Design the piece that earths a module's metal housing to the cage it slides into, and takes up the play. It sits under the housing's lid.

Datum: centreline, y 0 at the housing's front stop, heights from the lid's underside. The lid is 0.65 thick. Two studs of 1.3 diameter at x ±2.3, y 2.2 hold the piece; y 0 to 0.7 is taken. Roof windows at x ±2.3 are 2.3 wide, y 5.6 to 13. The tray is 11.96 wide inside. Its side notches are 2.3 high, centred 3.1 below the lid, y 5.6 to 15.4; from y 10.5 they have a shelf at x ±6.48.

The cage ceiling is 0.4 above the lid's roof and its walls are at x ±7.0. Press with 4 to 9 N on top and on each side. All sizes in mm. 200,000 a year, 0 to 70 °C.

Contact on three sides from one piece suggests a band under the lid with four fingers. The material is extra-hard 301 stainless strip, 0.25 mm thick, which is springy and resists rust. A progressive die arches the fingers, then folds the side legs down at an inside radius of 1.0 mm, four thicknesses.

The band is 11.9 mm wide, just inside the tray, with 1.4 mm holes for the studs. Each finger is 1.75 mm wide, to pass its 2.3 mm opening. The top pair widens to 3.2 mm at the root, where bending is greatest.

Free, the top crests stand 0.7 mm over the roof and the side crests at x ±7.28, so the cage presses each in by about 0.3 mm. The top tips end below the roof surface and cannot snag. The side tips bear on the shelves, which makes those fingers arches and stiffer. I estimate 4 N for the top pair and 5 N a side, at a stress near yield when pressed flush; to be tested.

CAD program (FreeCAD, mm):

```python
"""Grounding clip. z = 0 lies 10.5 below the lid's underside."""

import math

import FreeCAD as App
import Part
from FreeCAD import Vector

SIDES = (-1, 1)
HEIGHT = 8.55
BELLY = 2.6
ROOF = 0.65
TOP = BELLY + HEIGHT
SEAM = TOP - ROOF
WINDOW_Y = (5.6, 13.0)
SPRING_X = 2.3
SIDE_SPRING_Z = 7.4
CLIP_THICK, CLIP_R, CLIP_WIDTH, BAND_Y, ROOT_WIDTH = 0.25, 1.0, 11.9, (0.9, 3.4), 3.2
SPRING_WIDTH, SPRING_ROOT, SPRING_CREST, SPRING_RADII = 1.75, 6.1, 9.3, (1.2, 2.5)
TOP_ARCH, SIDE_ARCH = (1.7, 11.5, 0.55), (1.4, 14.6, 0.75)  # rise of the crest's corner before rounding, end of the tip and its rise
STAKE_Y = 2.2
STAKE_HOLE = 1.4
TOP_LINE, SIDE_LINE = ([(BAND_Y[0], 0), (SPRING_ROOT, 0), (SPRING_CREST, rise), (end, tip)] for rise, end, tip in (TOP_ARCH, SIDE_ARCH))
BAND_X, BAND_Z, CLIP_FOOT = (CLIP_WIDTH - CLIP_THICK) / 2, SEAM - CLIP_THICK / 2, SIDE_SPRING_Z - SPRING_WIDTH / 2
BAND_LINE = [(-BAND_X, CLIP_FOOT), (-BAND_X, BAND_Z), (BAND_X, BAND_Z), (BAND_X, CLIP_FOOT)]
ROOT = [(-ROOT_WIDTH / 2, BAND_Y[1]), (ROOT_WIDTH / 2, BAND_Y[1]), (SPRING_WIDTH / 2, WINDOW_Y[0]), (-SPRING_WIDTH / 2, WINDOW_Y[0])]


def strip(corners, radii, thickness):
    """The edge view of a bent strip."""
    edges = []
    # up the left flank, then back along the other one
    for step in (1, -1):
        points = [Vector(x, y, 0) for x, y in corners[::step]]
        runs = [(b - a).normalize() for a, b in zip(points, points[1:])]
        normals = [Vector(-run.y, run.x, 0) for run in runs]
        here = points[0] + normals[0] * (thickness / 2)
        end = points[-1] + normals[-1] * (thickness / 2)
        for i, r in enumerate(radii[::step]):
            turn = 1 if runs[i].cross(runs[i + 1]).z > 0 else -1
            inward = (runs[i + 1] - runs[i]).normalize()
            half_angle = runs[i].getAngle(runs[i + 1]) / 2
            center = points[i + 1] + inward * ((r + thickness / 2) / math.cos(half_angle))
            radius = r if turn > 0 else r + thickness
            first = center - normals[i] * (turn * radius)
            middle = center - inward * radius
            last = center - normals[i + 1] * (turn * radius)
            edges.append(Part.makeLine(here, first))
            edges.append(Part.Arc(first, middle, last).toShape())
            here = last
        edges.append(Part.makeLine(here, end))
        edges.append(Part.makeLine(end, points[-1] - normals[-1] * (thickness / 2)))
    return Part.Face(Part.Wire(edges))


band = strip(BAND_LINE, (CLIP_R, CLIP_R), CLIP_THICK)
band.Placement = App.Placement(Vector(0, BAND_Y[0], 0), App.Rotation(Vector(1, 0, 0), 90))
clip = band.extrude(Vector(0, BAND_Y[1] - BAND_Y[0], 0))

springs = []
for side in SIDES:
    top = strip(TOP_LINE, SPRING_RADII, CLIP_THICK)
    top.Placement = App.Placement(
        Vector(side * SPRING_X - SPRING_WIDTH / 2, 0, BAND_Z),
        App.Rotation(Vector(0, 1, 0), Vector(0, 0, 1), Vector(1, 0, 0), "XYZ"),
    )
    top_spring = top.extrude(Vector(SPRING_WIDTH, 0, 0))
    corners = [Vector(side * SPRING_X + x, y, BAND_Z - CLIP_THICK / 2) for x, y in ROOT]
    root = Part.Face(Part.makePolygon(corners + corners[:1])).extrude(Vector(0, 0, CLIP_THICK))
    leg = strip(SIDE_LINE, SPRING_RADII, CLIP_THICK)
    leg.Placement = App.Placement(
        Vector(side * BAND_X, 0, CLIP_FOOT),
        App.Rotation(Vector(0, 1, 0), Vector(side, 0, 0), Vector(0, 0, -side), "XYZ"),
    )
    side_spring = leg.extrude(Vector(0, 0, SPRING_WIDTH))
    springs += [top_spring, root, side_spring]
clip = clip.multiFuse(springs).removeSplitter()

for side in SIDES:
    stake = Part.makeCylinder(STAKE_HOLE / 2, 1, Vector(side * SPRING_X, STAKE_Y, SEAM), Vector(0, 0, -1))
    clip = clip.cut(stake)

result = clip.removeSplitter()
Part.show(result)
```
